This closes the rear of a servo motor and carries its rear bearing, encoder and power socket. z runs rearward from the stator joint, y up; 20,000 a year, in coolant spray.
- Stator: octagon, 126 across flats, flat on top; spigot 118.98 × 2.5. Four M5 bolts on a 128 circle, from 22.5°, 12 deep.
- Bearing 47 × 14 from z 19, sliding against a 3 mm spring (120 N); 350 N radial.
- Winding and socket leads fill radius 29 to 55, to z 35.
- Encoder: face z 45, pilot 24.98 forward to z 34.5; four M3 on 82, from 45°, 5 deep.
- Cover: face z 45; four M4 on 118, from 22.5°, 7 deep; gasket octagonal, 118 across flats, 107 bore.
- Socket: face y 73, centre z 28; body 24 wide, 9 deep; M3 on a 27 square; O-ring 28 × 1.5.
- Grommet at x -37.5, y 0: 9 hole, 4 wall.
- M4 earth screw from the front at x 42, y 14, z 35.

So many seats on one closed shape, 20,000 times a year, call for a die casting in A380. The die parts at z 28, through the middle of the socket's pedestal, and a slide forms the pocket under the socket.

A single 4 mm wall from z 36 to 40 does three jobs: the spring rests on it, the encoder's pilot is centred in its 25 mm bore, and the grommet clips into it. In front of it a 56 mm hub leaves 4.5 mm round the bearing and stays inside the leads. Bearing seat, encoder bore and the 119 mm register are turned, because they set the lines of shaft and encoder.

The encoder stands on four posts and the earth screw has its own boss, so the wall need not be thick. The tie bolts' bosses are cored from behind with 4 mm pins, which stop about 6.5 mm short of the tapped holes. That thins the metal without opening a way for water.

The model, in FreeCAD:

```python
"""Rear bracket."""

import math
import FreeCAD as App
import Part
from FreeCAD import Vector

FLANGE = 130
BODY_AF, SEAM_STEP, SHEET_CORNER = 126, 0.3, 2
REAR_L = 45
TIE_PCD = 128
TIE_ANGLE = 22.5
STOCK, DRAFT, CORE_DRAFT, BOSS_DRAFT, LEAD_IN, SMALL_LEAD = 0.5, 0.7, 1.2, 3, 0.5, 0.3
PITCH = {2: 0.4, 3: 0.5, 4: 0.7, 5: 0.8}
GLAND_DEPTH = 1.2
GLAND_W = 1.7
REAR_BEARING = (20, 47, 14)
REAR_PARTING, REAR_HUB_AT, REAR_HUB_D = 28, 17, 56
WALL_AT, WALL_T = 36, 4
NOTCH_R, NOTCH_PCD, NOTCH_L = 9, 144, 7
PEDESTAL_W, PEDESTAL_TOP, PEDESTAL_FLOOR = 34, 73, 60.5
LEAD_WINDOW, WINDOW_AT, WINDOW_R, RECESS_AF = 18, 25.5, 5, 113
TIE_BOSS_D, CAP_LAND_D, CAP_BOSS_D, CAP_BOSS_AT, POST_D = 10.5, 12, 7.5, 32, 6.5
CORING_D, CORING_PCD, CORING_FLOOR = 4, 129, 23
EARTH_XY = (42, 14)
EARTH_AT = 35
EARTH_BOSS_D = 10
GROMMET_XY = (-37.5, 0)
GROMMET_D = 9
TAPPED = {"tie": (5, 14), "cap": (4, 8.5), "encoder": (3, 6), "earth": (4, 6), "receptacle": (3, 6),
          "detector": (2, 5.5), "tip": (3, 6)}  # thread and depth of blind holes
REGISTER_D, REGISTER_DEPTH, CAVITY_AF = 119, 3, 117  # H7 recess in each bracket
ENCODER_PCD = 82
ENCODER_PILOT_D = 25
CAP_PCD = 118
POWER_SHELL = (35, 27, 28.6, 24, 28)  # shell 18, 1-1/8-18 UNEF
SHELL_CORNER = 4


def slope(angle):
    return math.tan(math.radians(angle))


def polar(radius, angle, z=0, aside=0):
    return App.Rotation(Vector(0, 0, 1), angle).multVec(Vector(radius, aside, z))


def circle_of(pcd, count, start=0):
    points = [polar(pcd / 2, start + 360 * k / count) for k in range(count)]
    return [(p.x, p.y) for p in points]


TIE_HOLES = circle_of(TIE_PCD, 4, TIE_ANGLE)
CORING_HOLES = circle_of(CORING_PCD, 4, TIE_ANGLE)
CAP_HOLES = circle_of(CAP_PCD, 4, TIE_ANGLE)
ENCODER_HOLES = circle_of(ENCODER_PCD, 4, 45)


def shell_holes(shell):
    return [(i * shell[1] / 2, j * shell[1] / 2) for i, j in ((1, 1), (-1, 1), (-1, -1), (1, -1))]


def level(z):
    return App.Placement(Vector(0, 0, z), App.Rotation())


def deck(height, z):
    """A level plane above the axis."""
    return App.Placement(Vector(0, height, z), App.Rotation(Vector(1, 0, 0), -90))


def line(start, end):
    return Part.LineSegment(start, end).toShape()


def arc(centre, start, end):
    """The shorter arc from start to end."""
    radius = (start - centre).Length
    middle = ((start - centre) + (end - centre)).normalize()
    return Part.Arc(start, centre + middle * radius, end).toShape()


def rounded(corners, radii):
    """A closed wire through the corners, each rounded by its radius."""
    count = len(corners)
    turns = []
    for k, (corner, radius) in enumerate(zip(corners, radii)):
        if not radius:
            turns.append((corner, corner, None))
            continue
        back = (corners[k - 1] - corner).normalize()
        ahead = (corners[(k + 1) % count] - corner).normalize()
        half = back.getAngle(ahead) / 2
        centre = corner + (back + ahead).normalize() * (radius / math.sin(half))
        reach = radius / math.tan(half)
        turns.append((corner + back * reach, corner + ahead * reach, centre))
    edges = []
    for k, (start, end, centre) in enumerate(turns):
        edges.append(line(turns[k - 1][1], start))
        if centre is not None:
            edges.append(arc(centre, start, end))
    return Part.Wire(edges)


def turned(corners):
    """A half section revolved about Z; a third number rounds that corner."""
    wire = rounded([Vector(c[0], 0, c[1]) for c in corners], [c[2] if len(c) == 3 else 0 for c in corners])
    return Part.Face(wire).revolve(Vector(0, 0, 0), Vector(0, 0, 1), 360)


def octagon(across, z, corner):
    radius = across / 2 / math.cos(math.radians(22.5))
    return rounded([polar(radius, 22.5 + 45 * k, z) for k in range(8)], [corner] * 8)


def cones(places, diameter, z, amount, draft):
    """Drafted round bosses or cores, narrowing away from z."""
    length, way = abs(amount), math.copysign(1, amount)
    return [Part.makeCone(diameter / 2, diameter / 2 - length * slope(draft), length, Vector(x, y, z), Vector(0, 0, way))
            for x, y in places]


def pad(height, z, width, radius=SHELL_CORNER):
    half = width / 2
    corners = [Vector(i * half, height, z + j * half) for i, j in ((1, 1), (-1, 1), (-1, -1), (1, -1))]
    return rounded(corners, [radius] * 4)


def above(z):
    return Part.makeBox(2 * FLANGE, 2 * FLANGE, REAR_L, Vector(-FLANGE, -FLANGE, z))


def tapped(name, places, plane, way=-1):
    """Blind tapped holes, drilled two pitches deeper than the thread."""
    thread, depth = TAPPED[name]
    core, drilled = (thread - PITCH[thread]) / 2, depth + 2 * PITCH[thread]
    section = [(0, 0), (thread / 2, 0), (thread / 2, depth), (core, depth), (core, drilled), (0, drilled + core * slope(20))]
    hole = turned([(r, way * z) for r, z in section])
    return [hole.transformed((plane * App.Placement(Vector(x, y, 0), App.Rotation())).toMatrix()) for x, y in places]


def room_section(across, z, boss_pcd, boss_d, corner=2):
    """An octagon less the bosses at every other corner, with all its corners rounded."""
    flat, boss, boss_at = across / 2, boss_d / 2, boss_pcd / 2
    half_turn = math.radians(22.5)
    end = (flat - corner) * slope(22.5)
    # where the rounding between flat and boss has its centre, along the flat
    out = boss_at * math.cos(half_turn) - (flat - corner)
    aside = boss_at * math.sin(half_turn) - math.sqrt((boss + corner) ** 2 - out ** 2)
    edges = []
    for angle in (0, 90, 180, 270):
        centre = polar(boss_at, angle + TIE_ANGLE, z)
        before = polar(flat - corner, angle, z, aside)
        after = polar(flat - corner, angle + 45, z, -aside)
        touch_before = centre + (before - centre) * (boss / (boss + corner))
        touch_after = centre + (after - centre) * (boss / (boss + corner))
        edges += [
            line(polar(flat, angle, z, -end), polar(flat, angle, z, aside)),
            arc(before, polar(flat, angle, z, aside), touch_before),
            arc(centre, touch_before, touch_after),
            arc(after, touch_after, polar(flat, angle + 45, z, -aside)),
            line(polar(flat, angle + 45, z, -aside), polar(flat, angle + 45, z, end)),
            arc(polar((flat - corner) / math.cos(half_turn), angle + 67.5, z),
                polar(flat, angle + 45, z, end), polar(flat, angle + 90, z, -end)),
        ]
    return Part.Wire(edges)


def bracket_room(across, mouth, floor, boss_pcd, boss_d, draft):
    """An octagonal core with rounded corners, less the bosses at its bolts."""
    sections = []
    for z, inset in ((mouth, 0), (floor, abs(mouth - floor) * slope(draft))):
        sections.append(room_section(across - 2 * inset, z, boss_pcd, boss_d + 2 * inset))
    room = Part.makeLoft(sections, True, True)
    return room.makeFillet(1, [e for e in room.Edges if abs(e.CenterOfMass.z - floor) < 0.1])


def joint_cut(face, way):
    """What is turned off for a bracket's joint face and register; way points into the bracket."""
    register = REGISTER_D / 2
    corners = [(FLANGE, 0), (register + SMALL_LEAD, 0), (register, SMALL_LEAD), (register, REGISTER_DEPTH), (0, REGISTER_DEPTH), (0, -2 * STOCK), (FLANGE, -2 * STOCK)]
    return turned([(r, face + way * z) for r, z in corners])


def lead_pocket(plane, shell, depth):
    """The room under a receptacle, with the gland for its O-ring and cored leads for its screws."""
    bore = shell[4] / 2
    pocket = [turned([(0, 0), (bore + GLAND_W + 0.1, 0), (bore + GLAND_W, -GLAND_DEPTH, 0.5), (bore, -GLAND_DEPTH),
                      (bore - depth * slope(2), -depth), (0, -depth)])]
    pocket += cones(shell_holes(shell), 2.4, 0, -7, 2)
    return [shape.transformed(plane.toMatrix()) for shape in pocket]


def rear_casting():
    """The rear bracket as it leaves the die, parted through the pedestal, which a slide forms."""
    end, wall_back, hub, hub_end = REAR_L + STOCK, WALL_AT + WALL_T, REAR_HUB_D / 2, REAR_HUB_AT - STOCK
    seat, pilot = REAR_BEARING[1] / 2 - STOCK, ENCODER_PILOT_D / 2 - STOCK
    widest = BODY_AF - 2 * SEAM_STEP + 2 * REAR_PARTING * slope(DRAFT)
    foot = BODY_AF / 2 - STOCK
    sections = []
    for z in (-STOCK, REAR_PARTING, end):
        inset = abs(z - REAR_PARTING) * slope(DRAFT)
        sections.append(octagon(widest - 2 * inset, z, SHEET_CORNER - inset))
    casting = Part.makeLoft(sections, True, True)
    # pedestal, blended into the top flat
    flare = [(foot, 3), (foot + 1.2, 1.4), (foot + 2.2, 0.6), (foot + 3.5, 0.2), (PEDESTAL_TOP, 0)]
    pedestal = Part.makeLoft([pad(y, REAR_PARTING, PEDESTAL_W + 2 * more, SHELL_CORNER + more) for y, more in flare], True, True)
    casting = casting.fuse(pedestal.cut(above(end))).removeSplitter()
    casting = casting.cut(cones(circle_of(NOTCH_PCD, 4, TIE_ANGLE), 2 * NOTCH_R, end, -NOTCH_L - STOCK, 2))
    # room for the end turns, recess for the encoder, bearing hub
    casting = casting.cut(bracket_room(CAVITY_AF, -STOCK, WALL_AT, TIE_PCD, TIE_BOSS_D, CORE_DRAFT))
    casting = casting.cut(bracket_room(RECESS_AF, end, wall_back, CAP_PCD, CAP_LAND_D, BOSS_DRAFT))
    casting = casting.fuse(turned([(0, hub_end), (hub, hub_end), (hub + 0.6, WALL_AT, 1.5), (hub + 3, WALL_AT), (hub + 3, wall_back), (0, wall_back)]))
    casting = casting.removeSplitter()
    casting = casting.cut(turned([(0, hub_end), (seat + 0.25, hub_end), (seat - 0.3, WALL_AT - STOCK, 0.5), (pilot + 0.1, WALL_AT - STOCK), (pilot - 0.1, wall_back),
                                  (0, wall_back)]))
    # bosses for the screws of encoder, cap and earth
    bosses = cones(CAP_HOLES, CAP_BOSS_D, WALL_AT + 1, CAP_BOSS_AT - WALL_AT - 1, BOSS_DRAFT)
    bosses += cones(ENCODER_HOLES + [EARTH_XY], EARTH_BOSS_D, WALL_AT, EARTH_AT - WALL_AT, BOSS_DRAFT)
    bosses += cones(ENCODER_HOLES, POST_D, wall_back, end - wall_back, BOSS_DRAFT)
    bosses += cones([EARTH_XY], EARTH_BOSS_D - 1, wall_back, WALL_T, BOSS_DRAFT)
    casting = casting.fuse(bosses).removeSplitter()
    # the tie bolts' bosses are cored out from the notches
    casting = casting.cut(cones(CORING_HOLES, CORING_D, end, CORING_FLOOR - end, CORE_DRAFT))
    casting = casting.cut(lead_pocket(deck(PEDESTAL_TOP, REAR_PARTING), POWER_SHELL, PEDESTAL_TOP - PEDESTAL_FLOOR))
    depth = WALL_T + 1
    inset = depth * slope(BOSS_DRAFT)
    window = Part.makeLoft([pad(PEDESTAL_FLOOR, WINDOW_AT, LEAD_WINDOW, WINDOW_R),
                            pad(PEDESTAL_FLOOR - depth, WINDOW_AT, LEAD_WINDOW - 2 * inset, WINDOW_R - inset)], True, True)
    return casting.cut(window)


seat, pilot, wall_back = REAR_BEARING[1] / 2, ENCODER_PILOT_D / 2, WALL_AT + WALL_T
bracket = rear_casting()
bracket = bracket.cut(joint_cut(0, 1))
# sliding bearing seat, 47 H7, and the encoder's register, 25 H7
bracket = bracket.cut(turned([(0, 0), (REAR_HUB_D / 2 + 1, 0), (REAR_HUB_D / 2 + 1, REAR_HUB_AT), (seat + LEAD_IN, REAR_HUB_AT), (seat, REAR_HUB_AT + LEAD_IN),
                              (seat, WALL_AT), (pilot, WALL_AT), (pilot, wall_back - LEAD_IN), (pilot + LEAD_IN, wall_back), (0, wall_back)]))
bracket = bracket.cut(above(REAR_L))
for name, places, z, way in (("tie", TIE_HOLES, 0, 1), ("earth", [EARTH_XY], EARTH_AT, 1),
                             ("cap", CAP_HOLES, REAR_L, -1), ("encoder", ENCODER_HOLES, REAR_L, -1)):
    bracket = bracket.cut(tapped(name, places, level(z), way))
bracket = bracket.cut(tapped("receptacle", shell_holes(POWER_SHELL), deck(PEDESTAL_TOP, REAR_PARTING)))
bracket = bracket.cut(Part.makeCylinder(GROMMET_D / 2, WALL_T, Vector(*GROMMET_XY, WALL_AT)))

result = bracket.removeSplitter()
Part.show(result)
```
